On the swing axis of a robot arm, a servo motor drives a 90-tooth gear of module 1.5 at a centre distance of 88.5 mm, and this part sits on the motor's shaft. Measured from the motor's face, the shaft is 19 mm thick with a 6 mm key, has a shoulder at 7 mm and ends at 35 mm with an M6 thread; the big gear's teeth lie from 34 to 46 mm. The drive peaks at 14 N m and runs at up to 3840 rpm in grease, reversing constantly. The part must pass through a 52 mm chamber. Yearly need: 300.

Centre distance and module fix the teeth: 2 × 88.5 / 1.5 − 90 = 28. The pitch diameter is 42 mm and the tip diameter 45 mm, which passes the chamber. At 14 N m the teeth carry 670 N. Over a 12 mm face that bends them to about 110 MPa, which hardened 42CrMo4 bears through constant reversals.

The body is 39 mm long, from the shaft's shoulder to the far side of the teeth. Its hub is 36 mm, below the 38.25 mm root, so the hob runs out freely.

A recess of 27 mm, 10 mm deep, takes the end screw and its washer. The bore behind it is 29 mm long and the shaft fills 28 of them, so the washer clamps the pinion and not the shaft's end. The blank is turned, hobbed and broached; after hardening, the bore is ground.

CAD program (CadQuery, mm):

```python
"""Pinion of the swing axis, J1. z = 0 is the far side of the teeth, 46 mm from the motor's face; z rises toward the motor."""

import math
import cadquery as cq


def polar(radius, angle):
    a = math.radians(angle)
    return (radius * math.cos(a), radius * math.sin(a))


LEAD_IN = 0.5
J1_MOTOR_SHAFT, J1_MOTOR_KEY = 19, 6
SHAFT_SHOULDER = 7  # the pinion seats this far from the motor's face
J1_MODULE = 1.5
J1_PINION_TEETH = 28
J1_FACE = 12
J1_MESH_Z = 149
TURRET_DECK = 195


def spur_gaps(module, teeth, width, backlash=0.05):
    """The tooth gaps of a 20 degree involute gear with a tooth on +x; the teeth stand a little proud of the blank."""
    pitch, pressure = module * teeth / 2, math.radians(20)
    base, tip, root = pitch * math.cos(pressure), pitch + 1.1 * module, pitch - 1.25 * module
    involute = lambda a: math.tan(a) - a
    half = lambda r: (math.pi * module / 2 - backlash) / (2 * pitch) + involute(pressure) - involute(math.acos(min(base / r, 1)))
    radii = [root + (tip - root) * k / 5 for k in range(6)]
    spot = lambda k, way, r: polar(r, 360 * k / teeth + way * math.degrees(half(r)))
    gaps = cq.Workplane("XY").circle(module * (teeth + 2) / 2 + 1).moveTo(*spot(0, -1, root))
    for k in range(teeth):
        gaps = (
            gaps.spline([spot(k, -1, r) for r in radii[1:]], includeCurrent=True)
            .lineTo(*spot(k, 1, tip))
            .spline([spot(k, 1, r) for r in radii[-2::-1]], includeCurrent=True)
            .lineTo(*spot(k + 1, -1, root))
        )
    return gaps.close().extrude(width)


J1_PINION_L, J1_PINION_RECESS, KEYWAY_R = TURRET_DECK - SHAFT_SHOULDER - J1_MESH_Z, 10, 12.3  # keyway to DIN 6885
TIP_R = J1_MODULE * (J1_PINION_TEETH + 2) / 2
HUB_R, RECESS_R, BORE_R = 36 / 2, 27 / 2, J1_MOTOR_SHAFT / 2

# Outside and bore with their square outer edges chamfered
J1_PINION = [
    (TIP_R - LEAD_IN, 0),
    (TIP_R, LEAD_IN),
    (TIP_R, J1_FACE - LEAD_IN),
    (TIP_R - LEAD_IN, J1_FACE),
    (HUB_R, J1_FACE),
    (HUB_R, J1_PINION_L - LEAD_IN),
    (HUB_R - LEAD_IN, J1_PINION_L),
    (BORE_R + LEAD_IN, J1_PINION_L),
    (BORE_R, J1_PINION_L - LEAD_IN),
    (BORE_R, J1_PINION_RECESS + LEAD_IN),
    (BORE_R + LEAD_IN, J1_PINION_RECESS),
    (RECESS_R, J1_PINION_RECESS),
    (RECESS_R, LEAD_IN),
    (RECESS_R + LEAD_IN, 0),
]

keyway = (
    cq.Workplane("XY", origin=(0, 0, J1_PINION_RECESS))
    .box(KEYWAY_R, J1_MOTOR_KEY, J1_PINION_L - J1_PINION_RECESS, centered=(False, True, False))
)

pinion = (
    cq.Workplane("XZ")
    .polyline(J1_PINION)
    .close()
    .revolve(360, (0, 0), (0, 1))
    .cut(spur_gaps(J1_MODULE, J1_PINION_TEETH, J1_FACE))
    .cut(keyway)
)

result = pinion
```
